We need the lower plate in the nose of a small battery vehicle's welded steel chassis. It holds the steering pivot's housing and the steering stops. Measure from the pivot axis and from the plate's underside.

The housing is a 60 mm steel tube on the axis. The deck holds it too, with its middle 61.5 mm above your underside. In front the plate meets a curved band of 355 mm inside radius, centred 267 mm behind the axis. At the rear it meets a flat cross wall 94 mm behind the axis. Band and wall both reach up to the deck.

A stop pin hangs below, 73.1 mm behind and 9.7 mm right of the axis, on a spigot 10 mm across and 5 mm long. A 38 × 10 mm stop bracket hangs about 67 mm ahead and 48 mm left.

Each stop takes 2.1 kN sideways, 17 to 22 mm below the plate. The housing brings a tilting moment of 150 N·m. 200 a year, indoors.

The plate has two jobs: with the deck it keeps the housing upright, and it anchors the stops. I make it one flat laser-cut piece of S235 that fills the whole nose from the curved band to the cross wall, so it can be welded along its full edge. Its radius is 354.8 mm, which leaves 0.2 mm to drop it into the band.

It is 8 mm thick. The mid-planes of plate and deck are then 57.5 mm apart, and 150 N·m becomes 2.6 kN in the plane of each, where a plate is stiff. The stop pin's 5 mm spigot sits fully in its 10.2 mm hole, with 3 mm left above it for a plug weld. That weld is made before the plate goes in, because deck, band and wall then close off its upper side.

The housing's hole is 60.4 mm, so the tube slides through both plates and can be lined up before welding. The stop bracket needs no hole; it is welded to the flat underside. Powder coat goes on after welding. Without a vent, the plate, welded all round, shuts in about 4 litres under the deck, and washing water that seeps in through a weld pore boils in the oven and spoils the coat. So it has two plain 11 mm holes, 50 mm behind the axis and 150 mm to its left and right. Steam escapes through them, and water can run out at one while air comes in at the other. Both stay open after welding.

CAD program (build123d, mm):

```python
"""Nose floor. x runs rearward from the rear axle, y to the right, z up from the floor: the pivot axis is at x = -744, y = 0, the plate's underside at z = 216."""

import math
from build123d import *

X, Y, Z = Vector(1, 0, 0), Vector(0, 1, 0), Vector(0, 0, 1)
CUT = Mode.SUBTRACT
HALF = 360
NOSE_X = -477
REAR_X = 102
DECK = 280
PLATE = 5
POCKET_X = (-650, -327)
POCKET_Z = 208
NOSE_FLOOR, NOSE_T = POCKET_Z + 8, 8
KING_X = -744
LEFT_LOCK = 60
KING_D = 60
SLEEVE_D = 22
STOP_R = 72
STOP_ANGLE = -65
LUG = (38, 10, 38)
LEFT_STOP = Vector(KING_X, 0, NOSE_FLOOR) + Vector(STOP_R, (LUG[1] + SLEEVE_D) / 2).rotate(Axis.Z, STOP_ANGLE + LEFT_LOCK)


def outline(*corners):
    """A closed sketch through corners (u, v), or (u, v, radius) where one is rounded."""
    points, edges, ends = [Vector(tuple(c)[:2]) for c in corners], [], []
    for k, corner in enumerate(corners):
        p, radius = points[k], tuple(corner)[2] if len(tuple(corner)) > 2 else 0
        back, on = (points[k - 1] - p).normalized(), (points[(k + 1) % len(points)] - p).normalized()
        half = math.radians(back.get_angle(on)) / 2
        reach = radius / math.tan(half)
        ends.append((p + back * reach, p + (back + on).normalized() * (radius / math.sin(half) - radius) if radius else p, p + on * reach))
    for (a, b, c), following in zip(ends, ends[1:] + ends[:1]):
        if (a - c).length > 1e-6:
            edges.append(Edge.make_three_point_arc(a, b, c))
        if (c - following[0]).length > 1e-6:
            edges.append(Edge.make_line(c, following[0]))
    face = Face(Wire(edges))
    return face if face.normal_at().Z > 0 else -face


def rectangle(us, vs, radius=0):
    return outline((us[0], vs[0], radius), (us[1], vs[0], radius), (us[1], vs[1], radius), (us[0], vs[1], radius))


def slab(sketch, axis, a, b, mode=Mode.ADD):
    """Extrudes a sketch from a to b along X (drawn in y, z), Y (x, z) or Z (x, y)."""
    plane = Plane.YZ.offset(a) if axis == X else Plane.XZ.offset(-a) if axis == Y else Plane.XY.offset(a)
    extrude(plane * sketch, amount=abs(b - a), dir=axis * math.copysign(1, b - a), mode=mode)


def block(xs, ys, zs, mode=Mode.ADD, radius=0):
    slab(rectangle(sorted(xs), sorted(ys), radius), Z, *zs, mode)


def holes(places, d, depth, start=0):
    """Holes into the work under each place. A hole of a screw's own diameter is tapped."""
    with Locations(*[(p if isinstance(p, Location) else Pos(p)) * Pos(0, 0, -start) for p in places]):
        Cylinder(d / 2, depth, align=(Align.CENTER, Align.CENTER, Align.MAX), mode=CUT)


def nose(radius, rear):
    """The body in plan: a half-round nose and straight sides."""
    with BuildSketch() as plan:
        with BuildLine():
            ThreePointArc((NOSE_X, radius), (NOSE_X - radius, 0), (NOSE_X, -radius))
            Polyline((NOSE_X, -radius), (rear, -radius), (rear, radius), (NOSE_X, radius))
        make_face()
    return plan.sketch.face()


with BuildPart() as floor:
    slab(nose(HALF - PLATE - 0.2, REAR_X), Z, NOSE_FLOOR, NOSE_FLOOR + NOSE_T)
    block((POCKET_X[0], REAR_X), (-HALF, HALF), (POCKET_Z, DECK), CUT)
    top = Z * NOSE_T
    holes([Vector(KING_X, 0, NOSE_FLOOR) + top], KING_D + 0.4, NOSE_T)
    holes([LEFT_STOP + top], 10.2, NOSE_T)
    holes([Vector(KING_X + 50, s * 150, NOSE_FLOOR) + top for s in (-1, 1)], 11, NOSE_T)  # plain holes, left open: they vent and drain the space under the deck for powder coating

result = floor.part
```
